The hood is the upper shell of a robotic mower. It floats on four ball studs and moves 8.8 mm any way when the mower (8.2 kg, 0.3 m/s) hits something. Origin: ground under the axle's middle; nose −y, z up; mm.

- Balls at (±92, −200) and (±92, 55), z 186, in rubber sockets: seat Ø14.8, from 4.5 below to 7.2 above the ball's centre.
- Sensor magnets Ø15 × 5 at (±25, −287), underside z 153. Rings round them on the chassis, bore Ø36.9, top z 158, end the travel.
- Front skirt, Ø3.9 screws from below: (±50, −354, 124), (±143, −228, 136), (±147, −130, 136). Rear bumper: (±70, 133, 124), (±131, 106, 139).
- Wheels: radius 96, axle z 96, x 140 to 178.
- Controls to reach: Ø67 dial at y −160; stop button 78 wide, y −41 to 13. The console below them is at z 184.

Height limit 250. Sun and rain. 20,000 a year.

Sun and knocks call for ASA, coloured right through. It is injection moulded with a 3.6 mm wall that follows the curved outside, two fenders included.

The wheel arches have a 110 mm radius. That leaves 14 mm round the wheel, so 5 mm remains when the shell is pushed 8.8 mm.

The opening over the controls is 118 mm wide and 253 mm long, which leaves about 25 mm for fingers beside the dial. Its edge slopes in like a funnel and ends in a 4.5 mm lip that hangs over the console.

Bosses hang from the roof for sockets, magnets and ten screws. The two magnet bosses also take the blow at the end of travel, so each has four gussets. All bosses open downwards, the way the mould pulls.

At nose and tail the lower edge drops to z 124 in a tongue that takes the middle screws. A seat 0.5 mm deep on the nose takes a badge.

The part in build123d (millimetres):

```python
"""Hood."""

import functools
import math
from build123d import *

AXLE_Z = 96  # also the wheel's radius over its cleats
DRAFT = 0.6
PILOT_R = 1.6
BOSS_R = 4.0
SHELL_WALL = 3.6
SEAM_Z = 136
TAIL_SEAM_Z = 139
CHIN_Z = 124
NOSE_CHIN, TAIL_CHIN, CHIN_RAMP = 58, 90, 13  # half widths of the hood's two tongues
ARCH_R, ARCH_X = 110, 128
HULL = [
    (-386, 128, (88, 109), (120, 89), (150, 60)),
    (-355, 153, (88, 140), (122, 122), (155, 90)),
    (-320, 174, (89, 165), (128, 142), (162, 108)),
    (-260, 196, (90, 190), (134, 161), (168, 122)),
    (-205, 207, (91, 203), (134, 173), (168, 135)),
    (-135, 215, (92, 212), (132, 184), (166, 149)),
    (-60, 220, (92, 217), (128, 193), (160, 162)),
    (0, 222, (90, 219), (126, 197), (157, 166)),
    (50, 220, (86, 216), (121, 195), (152, 162)),
    (90, 207, (83, 201), (115, 185), (145, 150)),
    (120, 183, (78, 177), (107, 166), (135, 132)),
    (156, 122, (73, 117), (97, 109), (120, 84)),
]
FENDER_X = (106, 140, 174)
FENDER = [
    (-175, 160, 155, 125),
    (-130, 180, 180, 150),
    (-85, 184, 197, 172),
    (-44, 187, 211, 197),
    (0, 191, 217, 205),
    (43, 193, 211, 196),
    (79, 186, 191, 171),
    (105, 172, 163, 138),
    (125, 150, 134, 104),
    (140, 127, 107, 74),
]
RIM = [(0, -373, 8), (40, -371, 8), (70, -365, 8), (99, -354, 8), (126, -330, 10), (149, -287, 12), (157, -239, 16), (159, -189, 21), (160, -145, 22), (166, -108, 16), (168, -80, 7), (168, -40, 4), (168, 10, 4), (168, 60, 4), (166, 107, 4)]
TAIL_RIM = [(0, 147, 10), (44, 145, 10), (78, 141, 10), (103, 133, 10), (134, 121, 10)]
OPENING = [(0, -218, 0, -260, 196), (26, -216, 32, -258, 196), (47, -207, 62, -246, 197), (56, -185, 76, -212, 203), (59, -125, 79, -130, 213), (59, -60, 79, -60, 218), (58, -8, 78, 2, 220), (51, 24, 69, 46, 218), (28, 34, 38, 57, 218), (0, 35, 0, 59, 218)]
OPENING_Z, OPENING_RISE, OPENING_LIP = 197, 0.028, 4.5  # its edge over the axle, and its rise per mm towards the tail
BADGE, BADGE_Y = (103, 31, 6, 0.5), -306.5  # the seat of the badge on the nose: width, length, corner, depth
SKIRT_SCREWS = [(50, -354, CHIN_Z, -90), (143, -228, SEAM_Z, 0), (147, -130, SEAM_Z, 0)]
BUMPER_SCREWS = [(70, 133, CHIN_Z, 90), (131, 106, TAIL_SEAM_Z, 65)]
POSTS = [(92, -200), (92, 55)]
MOUNT_H = 25
STUD_BALL_Z = 11
SHELL_SOCKET_R, SHELL_SOCKET_Z = 7.4, (-4.5, 7.2)  # from the ball's centre
MAGNET_X, MAGNET_Z, MAGNET_R, MAGNET_H, MAGNET_BOSS_R = 25, 153, 7.5, 5, 9.6
SENSOR_AT = (0, -287, 128)
DECK_Z = 150
POST_BALL_Z = DECK_Z + MOUNT_H + STUD_BALL_Z


def tan(degrees):
    return math.tan(math.radians(degrees))


def paired(points):
    """Each point, and its twin on the other side."""
    return [(side * p[0], *p[1:]) for p in points for side in (1, -1)]


def profile(*points):
    """A half section (radius, z), to be revolved about z."""
    return Face(Wire.make_polygon([(r, 0, z) for r, z in points]))


def rounded(width, length, radius, z=0, at=(0, 0)):
    face = Face.make_rect(width, length, Plane((*at, z)))
    return face.fillet_2d(radius, face.vertices())


def peg(radius, z0, z1, draft=DRAFT):
    """A boss or a cored hole: radius at z0, narrowing towards z1."""
    return Solid.revolve(profile((0, z0), (radius, z0), (radius - abs(z1 - z0) * tan(draft), z1), (0, z1)), 360, Axis.Z)


def slab(width, length, radius, z0, z1, draft=DRAFT, at=(0, 0)):
    """A rounded block: its size at z0, narrowing towards z1."""
    less = abs(z1 - z0) * tan(draft)
    return Solid.make_loft([rounded(width, length, radius, z0, at).outer_wire(), rounded(width - 2 * less, length - 2 * less, max(radius - less, 0.3), z1, at).outer_wire()], ruled=True)


def rib(x0, x1, thick, z0, z1, tip=None, draft=DRAFT):
    """A rib along x that stands on z0; its top runs from x0 to tip, if that is given."""
    less = abs(z1 - z0) * tan(draft)
    box = lambda a, b, half, z: Wire.make_polygon([(a, -half, z), (b, -half, z), (b, half, z), (a, half, z)])
    return Solid.make_loft([box(x0, x1, thick / 2, z0), box(x0 + less, x1 - less if tip is None else tip, thick / 2 - less, z1)], ruled=True)


def across(points, y0, y1):
    """A prism along y whose outline (x, z) is the same on both sides."""
    return Solid.extrude(Face(Wire.make_polygon([(x, y0, z) for x, z in points] + [(-x, y0, z) for x, z in points[::-1]])), (0, y1 - y0, 0))


def along_x(points, half):
    """A prism of outline (y, z) that reaches half to each side."""
    return Solid.extrude(Face(Wire.make_polygon([(-half, y, z) for y, z in points])), (2 * half, 0, 0))


def faired(xs, values, count):
    """count values at even steps on the natural cubic spline through values at xs."""
    steps = [b - a for a, b in zip(xs, xs[1:])]
    slopes = [(b - a) / h for a, b, h in zip(values, values[1:], steps)]
    bends = [0.0] * len(xs)
    for _ in range(40):
        for i in range(1, len(xs) - 1):
            bends[i] = (6 * (slopes[i] - slopes[i - 1]) - steps[i - 1] * bends[i - 1] - steps[i] * bends[i + 1]) / (2 * (steps[i - 1] + steps[i]))
    out = []
    for k in range(count):
        x = xs[0] + (xs[-1] - xs[0]) * k / (count - 1)
        i = max(j for j in range(len(steps)) if xs[j] <= x + 1e-9)
        t = (x - xs[i]) / steps[i]
        out.append((1 - t) * values[i] + t * values[i + 1] - steps[i] ** 2 * t * (1 - t) * ((2 - t) * bends[i] + (1 + t) * bends[i + 1]) / 6)
    return out


def sculpt(ys, sections, wall, count):
    """A solid lofted along y under sections of parabolas, each (x, z) of its start, middle and end, from -x to +x; wall takes that much off its top."""
    columns = [zip(faired(ys, [s[k][0] for s in sections], count), faired(ys, ys, count), faired(ys, [s[k][1] for s in sections], count)) for k in range(len(sections[0]))]
    grid = [[Vector(*p) for p in row] for row in zip(*columns)]
    wires = []
    for i, row in enumerate(grid):
        normals = [[] for _ in row]
        for k in range(0, len(row) - 1, 2):
            a, m, b = row[k:k + 3]
            for j, way in enumerate((m * 4 - a * 3 - b, b - a, b * 3 + a - m * 4)):
                normals[k + j].append(Vector(-way.Z, 0, way.X).normalized())
        points = []
        for k, (p, ns) in enumerate(zip(row, normals)):
            run = grid[min(i + 1, count - 1)][k] - grid[max(i - 1, 0)][k]
            mitre = (ns[0] + ns[-1]) / (1 + ns[0].dot(ns[-1]))
            points.append(p - mitre * wall * math.hypot(1, mitre.normalized().dot(run) / run.Y))
        arcs = [Edge.make_bezier(a, m * 2 - (a + b) / 2, b) for a, m, b in zip(points[::2], points[1::2], points[2::2])]
        base = [points[-1], Vector(points[-1].X, row[0].Y, 20 + wall), Vector(points[0].X, row[0].Y, 20 + wall), points[0]]
        wires.append(Wire([*arcs, *(Edge.make_line(a, b) for a, b in zip(base, base[1:]))]))
    return Solid.make_loft(wires)


def both_sides(half):
    """The points of a half outline that starts on the centre line, with their mirror images before them."""
    return [Vector(-p[0], *p[1:]) for p in half[:0:-1]] + [Vector(*p) for p in half]


def pace(half):
    """Spline parameters for an outline, by its chords; rings that are lofted together share them."""
    points = both_sides([p[:2] for p in half])
    return [sum((b - a).length for a, b in zip(points[:k], points[1:k + 1])) for k in range(len(points))]


def inset(half, depths):
    """A half outline (x, y, z) moved towards the middle of the mower."""
    out = []
    for k, (p, depth) in enumerate(zip(half, depths if isinstance(depths, (list, tuple)) else [depths] * len(half))):
        a, b = half[max(k - 1, 0)], half[min(k + 1, len(half) - 1)]
        way = (Vector(p[:2]) - Vector(a[:2])).normalized() if k else Vector()
        way += (Vector(b[:2]) - Vector(p[:2])).normalized() if b is not p else Vector()
        way = (Vector(1, 0) if p[0] == 0 else way).normalized()
        normal = Vector(-way.Y, way.X)
        normal *= math.copysign(1, normal.dot(Vector(0, -100) - Vector(p[:2])))
        out.append((p[0] + normal.X * depth, p[1] + normal.Y * depth, *p[2:]))
    return out


def loop(half, master):
    """A smooth closed ring through both sides of a half outline that ends on the centre line."""
    return Wire([Edge.make_spline(both_sides(half)[:-1], periodic=True, parameters=pace(master))])


def rim_at(rim, z, seam, wall=0.0):
    """The hood's leaning wall at height z."""
    return inset([(x, y, z) for x, y, _ in rim], [(z - seam) * math.tan(math.radians(lean)) + wall / math.cos(math.radians(lean)) for _, _, lean in rim])


def hull(wall):
    flip = lambda p: (-p[0], p[1])
    return sculpt([r[0] for r in HULL], [[flip(foot), flip(flank), flip(crease), (0, crown), crease, flank, foot] for _, crown, crease, flank, foot in HULL], wall, 31)


def rim_wall(wall):
    rings = []
    for z in (112 - wall, 222 + wall):
        front, tail = rim_at(RIM, z, SEAM_Z, wall), rim_at(TAIL_RIM + RIM[-1:], z, TAIL_SEAM_Z, wall)
        front[-1] = tail[-1] = (front[-1][0], tail[-1][1], z)
        rings.append(Wire([Edge.make_spline(both_sides(front), parameters=pace(RIM)), Edge.make_spline(both_sides(tail), parameters=pace(TAIL_RIM + RIM[-1:]))]))
    return Solid.make_loft(rings, ruled=True)


def opening_edge(drop=0.0, out=0.0):
    return [(x, y, OPENING_Z + OPENING_RISE * y - drop) for x, y in inset([p[:2] for p in OPENING], -out)]


def bevel(wall):
    """The funnel round the panel; with wall, its underside and the lip that hangs from it."""
    drop = wall * 1.15
    top = [tuple(Vector(a) + (Vector(b[2:]) - Vector(a)) * 1.45 - Vector(0, 0, drop)) for a, b in zip(opening_edge(), OPENING)]
    foot = [opening_edge(OPENING_LIP, 2.4), opening_edge(drop - 1, 2.6)] if wall else [opening_edge(OPENING_LIP + 3, -0.5), opening_edge()]
    return Solid.make_loft([loop(ring, OPENING) for ring in (*foot, top, [(x, y, 250) for x, y, _ in inset(top, -2)])], ruled=True)


@functools.cache
def hood_body(wall):
    """The solid that the hood covers: hull and fenders, trimmed by the rim's wall, less the funnel."""
    fender = sculpt([r[0] for r in FENDER], [list(zip(FENDER_X, r[1:])) for r in FENDER], wall, 22)
    return (hull(wall).fuse(fender, fender.mirror(Plane.YZ)) & rim_wall(wall)).cut(bevel(wall)).solid()


def arches():
    return [Solid.revolve(profile((0, 0), (ARCH_R - 20, 0), (ARCH_R, 10), (ARCH_R, 200), (0, 200)), 360, Axis.Z).moved(Pos(side * (ARCH_X - 10), 0, AXLE_Z) * Rot(0, side * 90, 0) * Rot(0, 0, 90 - side * 90)) for side in (1, -1)]


@functools.cache
def under_seam(gap=0.0):
    """All that lies below the hood's edge, but for the wheel arches."""
    notch = lambda half, z: [(half + gap / 2, CHIN_Z - gap), (half + gap / 2 + CHIN_RAMP * (z + 4 - CHIN_Z) / (z - CHIN_Z), z + 4 - gap)]
    side = [(-500, -50), (-500, SEAM_Z - gap), (-20, SEAM_Z - gap), (20, TAIL_SEAM_Z - gap), (300, TAIL_SEAM_Z - gap), (300, -50)]
    ramp = lambda y, way: along_x([(y, CHIN_Z - 5), (y - 20 * way, 160), (y + 200 * way, 160), (y + 200 * way, CHIN_Z - 5)], 200)
    return along_x(side, 300).cut(across(notch(NOSE_CHIN, SEAM_Z), -510, -200) & ramp(-335, -1), across(notch(TAIL_CHIN, TAIL_SEAM_Z), 0, 310) & ramp(118, 1)).solid()


@functools.cache
def hood_room():
    """The hood's inside, with the bosses for screws, sockets and magnets left standing."""
    with BuildPart() as bosses:
        with Locations(*paired([s[:3] for s in SKIRT_SCREWS + BUMPER_SCREWS])):
            add(peg(BOSS_R + 0.2, 44, -2).cut(peg(PILOT_R + 0.03, -3, 45)))
        with Locations(*paired([(x, y, POST_BALL_Z) for x, y in POSTS])):
            low, high = SHELL_SOCKET_Z
            add(peg(SHELL_SOCKET_R + 2.5, 40, low))
            add([peg(SHELL_SOCKET_R, low, high, 0), peg(SHELL_SOCKET_R - 0.9, high, 41)], mode=Mode.SUBTRACT)
        with Locations(*paired([(MAGNET_X, SENSOR_AT[1], MAGNET_Z)])):
            add(peg(MAGNET_BOSS_R + 46 * tan(DRAFT), 46, 0))
            with PolarLocations(0, 4):  # gussets: these bosses end the shell's travel
                add(rib(MAGNET_R + 1, 36, 2.4, 45, 9, tip=MAGNET_BOSS_R + 1))
            add([peg(MAGNET_R + 0.1, 0, MAGNET_H), peg(MAGNET_R - 0.4, 0, 47)], mode=Mode.SUBTRACT)
    return hood_body(SHELL_WALL).cut(*bosses.solids())


with BuildPart() as hood:
    add(hood_body(0), clean=False)
    add(slab(*BADGE[:3], 195, 165, 1, (0, BADGE_Y)).cut(hull(BADGE[3])), clean=False, mode=Mode.SUBTRACT)
    add(hood_room(), clean=False, mode=Mode.SUBTRACT)
    add([under_seam(), *arches()], clean=False, mode=Mode.SUBTRACT)

result = hood.part
```
